Design the arm that carries a dispensing head over the work; 20 a year. The datum is the guide rails' seat, at mid-travel and mid-height, with z forward.

- Head: 17.8 kg, travel ±200 mm, nozzles at z = 213, at work down to height -350.
- Rails: two of size 12, 510 long, at heights ±28, M3 holes at 25 pitch.
- Belt drive: NEMA 23 motor at x = 240, reaching back to z = -86, and an idler at x = -240 with 5 mm of take-up. The belt runs in front of the seat.
- Support: one column under the arm, its top at height -54, its axis at x = -254, z = -7. It is 88 wide and 80 deep, with M8 threads at ±33, ±29, two 6 mm dowels at x ±38, z = -23, and a 25 mm cable bore at z = -24.
- Also on the arm: a carriage 124 long and 84 high; three 4 mm pins, 180 apart, against the upper rail's lower edge; end stops at x = ±286 and a cover's block at x = 357, each on two M5 screws; a home switch at x = -267.5; an M20 conduit fitting on top, for the head's wires; three cable tie mounts behind, each on an M4 screw, for this conduit and the tools' lines.

Wires run along the arm, out of reach. Motor and idler must be accessible from behind.

The nozzles hang far in front, so twist matters more than bending. I put a closed box behind the rails' seat and an open channel before it. With 5 mm walls, a 10 mm web and an 11 mm floor, the box's torsion constant is about 4.8 million mm⁴. The head's 45 N m over 410 mm of free length then twists it 0.00015 rad, which moves the nozzles 0.04 mm down and, as they hang 350 mm below the box's middle, 0.05 mm back. Bending adds about 0.01 mm down and as much sideways.

The box also houses motor and wires. Such a hollow, 665 mm long, can't be milled, so the section is extruded, 108 x 120 mm, and then machined. The rails' strip stands 1 mm proud, so that only this is faced.

The 66 mm windows in the rear wall, for motor and idler, lie outside the free span but for 3 mm. The 11 mm floor takes the column's dowels and rear screws; the front two screws bear on 5 mm of wall. Four 15 mm holes in the top wall let the screws and their key through.

CAD program (CadQuery, mm):

```python
"""Beam."""

import cadquery as cq

BOTH = (-1, 1)
PITCH = {3: 0.5, 4: 0.7, 5: 0.8, 6: 1, 8: 1.25, 12: 1.75, 16: 1.5, 20: 1.5}
TAP_DRILL = {3: 2.5, 4: 3.3, 5: 4.2, 6: 5, 8: 6.8, 12: 10.2, 16: 14.5, 20: 18.5}
CLEAR = {3: 3.4, 4: 4.5, 5: 5.5, 6: 6.6, 8: 9}
STROKE = 400
Y_ORIGIN = (118, 563, 1238)
SEAT_T = 10  # wall between the rails' seat and the motor's
PULLEY_X = 240
MOTOR_PITCH = 47.14
MOTOR_PILOT = 38.1
PILOT_BORE = MOTOR_PILOT + 0.1
MOTOR_HOLES = [(a * MOTOR_PITCH / 2, b * MOTOR_PITCH / 2) for a in BOTH for b in BOTH]
TENSIONER_PITCH = 36
TAKE_UP = 5
CAM_X = 8
CAM_Y = -22
CAM_PIVOT = (CAM_X, CAM_Y - TAKE_UP / 2)
PIN_SLOT_W = 13
CARRIAGE_L = 124
DAMPER_H = 16
Y_STOP_T = 16
Y_STOP_X = (STROKE + CARRIAGE_L + Y_STOP_T) / 2 + DAMPER_H
FLAG_X = -65
FLAG_Y = -24
FLAG_W = 8
HOME_MARGIN = 1.5  # the carriage's flag cuts the home switch's light so far before the carriage meets its damper
SWITCH_X = FLAG_X - (FLAG_W + STROKE) / 2 + HOME_MARGIN
SWITCH_PITCH = 19
LEAD_HOLE = 7
RAIL_12 = dict(w=12, h=8, pitch=25, m=3, head=6, sink=4.5, top=13, gap=3, wide=27, long=34.7, bx=15, by=20, deep=3.5)
Y_RAIL_L = 510
Y_RAIL_Y = 28
DATUM_PITCH = 180
DATUM_D = 4
COLUMN_X = -136
COLUMN_Y = 570
COLUMN_BOLTS, COLUMN_DOWELS = [(a * 33, b * 29) for a in BOTH for b in BOTH], [(s * 38, 16) for s in BOTH]
CABLE_WAY, CABLE_WAY_D = (0, 17), 20
BEAM_ENDS, BEAM_H, BEAM_FRONT, BEAM_MOUTH = (-298, 367), 108, 33, 86
BEAM_REAR, BEAM_WALL, BEAM_LIP, BEAM_SEAT_W = -87, 5, 3, 78
BEAM_FLOOR, BEAM_FLOOR_FRONT = 11, 13  # the wall that stands on the column is thick up to the heads of the front screws
CAP_SCREWS = [((BEAM_FLOOR - BEAM_H) / 2, -79), (46, -79), (46, -13)]
BEAM_GLAND = (-245, BEAM_H / 2, -36)
WINDOW, HATCH_SCREWS = 66, [(a * 28, b * 38) for a in BOTH for b in BOTH]
Y_STOP_XS = (-Y_STOP_X, Y_STOP_X, 357)
Y_STOP_SCREW_Y = 11
BEAM_SADDLES = [(-140, 36), (-66, -14), (-73, -36)]


def span(size, middle=0):
    return middle - size / 2, middle + size / 2


def datum_pins(size, rail_y, pitch=DATUM_PITCH):
    return [(k * pitch, rail_y - (size["w"] + DATUM_D) / 2) for k in (-1, 0, 1)]


def belt_axis_holes(size, length, rail_y):
    """What a belt axis needs in the wall that carries it."""
    count = int((length - 12) // size["pitch"]) + 1
    return (
        cq.Workplane("XY")
        .pushPoints([(PULLEY_X, 0)]).circle(PILOT_BORE / 2)
        .pushPoints([(PULLEY_X + x, y) for x, y in MOTOR_HOLES]).circle(4 / 2)
        .pushPoints([(x, 0) for x in span(TENSIONER_PITCH, -PULLEY_X)]).circle(5 / 2)
        .pushPoints([(CAM_PIVOT[0] - PULLEY_X, CAM_PIVOT[1])]).circle(4 / 2)
        .pushPoints(datum_pins(size, rail_y)).circle(DATUM_D / 2)
        .pushPoints([(SWITCH_X, y) for y in span(SWITCH_PITCH, FLAG_Y)]).circle(3 / 2)
        .pushPoints([(SWITCH_X, FLAG_Y)]).circle(LEAD_HOLE / 2)
        .rarray(size["pitch"], 2 * rail_y, count, 2).circle(size["m"] / 2)
        .pushPoints([(-PULLEY_X, 0)]).slot2D(TAKE_UP + PIN_SLOT_W, PIN_SLOT_W)
        .extrude(-SEAT_T)
    )


def beam_body():
    """A closed box for the motor and wires behind the web, and an open channel for the guides before it."""
    length = BEAM_ENDS[1] - BEAM_ENDS[0]
    end = cq.Workplane("YZ", origin=(BEAM_ENDS[0], 0, 0))
    inside = BEAM_H / 2 - BEAM_WALL
    floor = BEAM_FLOOR - BEAM_H / 2
    mouth = BEAM_MOUTH / 2
    seat = BEAM_SEAT_W / 2

    box = (
        end.center((BEAM_FLOOR - BEAM_WALL) / 2, (BEAM_REAR + BEAM_WALL - SEAT_T) / 2)
        .rect(BEAM_H - BEAM_WALL - BEAM_FLOOR, -SEAT_T - BEAM_REAR - BEAM_WALL)
        .extrude(length)
        .cut(end.pushPoints(CAP_SCREWS).rect(10, 10).extrude(length))
        .edges("|X").fillet(2)
    )
    channel = (
        end.polyline([
            (floor, -1), (-seat, -1), (-seat, 0), (seat, 0), (seat, -1), (inside, -1),
            (inside, BEAM_FRONT - BEAM_LIP), (mouth, BEAM_FRONT - BEAM_LIP), (mouth, BEAM_FRONT),
            (-mouth, BEAM_FRONT), (-mouth, BEAM_FRONT - BEAM_LIP), (-inside, BEAM_FRONT - BEAM_LIP),
            (-inside, BEAM_FLOOR_FRONT), (floor, BEAM_FLOOR_FRONT),
        ])
        .close()
        .extrude(length)
    )
    return (
        end.center(0, (BEAM_REAR + BEAM_FRONT) / 2)
        .rect(BEAM_H, BEAM_FRONT - BEAM_REAR)
        .extrude(length)
        .edges("|X").fillet(2)
        .cut(box)
        .cut(channel)
    )


def over_column(points):
    return [(COLUMN_X + a - Y_ORIGIN[0], Y_ORIGIN[1] - COLUMN_Y - b) for a, b in points]


Y_STOP_SCREWS = [(x, s * Y_STOP_SCREW_Y) for x in Y_STOP_XS for s in BOTH]

half = BEAM_H / 2
rear = cq.Workplane("XY", origin=(0, 0, BEAM_REAR))
bottom = cq.Workplane("XZ", origin=(0, -half, 0))
top = cq.Workplane("XZ", origin=(0, half, 0))

beam = (
    beam_body()
    .cut(belt_axis_holes(RAIL_12, Y_RAIL_L, Y_RAIL_Y))
    .cut(cq.Workplane("XY").pushPoints(Y_STOP_SCREWS).circle(5 / 2).extrude(-SEAT_T))
    .cut(rear.pushPoints(BEAM_SADDLES).circle(4 / 2).extrude(BEAM_WALL))
)
for s in BOTH:
    window = rear.center(s * PULLEY_X, 0).rect(WINDOW, WINDOW).extrude(BEAM_WALL).edges("|Z").fillet(6)
    screws = rear.pushPoints([(s * PULLEY_X + x, y) for x, y in HATCH_SCREWS]).circle(3 / 2).extrude(BEAM_WALL + 1)
    beam = beam.cut(window).cut(screws)

beam = (
    beam
    .cut(bottom.pushPoints(over_column(COLUMN_BOLTS)).circle(CLEAR[8] / 2).extrude(-BEAM_FLOOR))
    .cut(bottom.pushPoints(over_column(COLUMN_DOWELS)).circle(6 / 2).extrude(-BEAM_FLOOR))
    .cut(bottom.pushPoints(over_column([CABLE_WAY])).circle(CABLE_WAY_D / 2).extrude(-BEAM_FLOOR))
    .cut(top.pushPoints(over_column(COLUMN_BOLTS)).circle(15 / 2).extrude(BEAM_WALL))  # the column's screws and their key pass here
    .cut(top.pushPoints([(BEAM_GLAND[0], BEAM_GLAND[2])]).circle(20 / 2).extrude(BEAM_WALL))
)

# Blind threads, drilled three pitches deeper.
for x, way in zip(BEAM_ENDS, (1, -1)):
    screws = cq.Workplane("YZ", origin=(x, 0, 0)).pushPoints(CAP_SCREWS)
    beam = beam.cut(screws.circle(4 / 2).extrude(way * 10))
    beam = beam.cut(screws.circle(TAP_DRILL[4] / 2).extrude(way * (10 + 3 * PITCH[4])))

result = beam
```
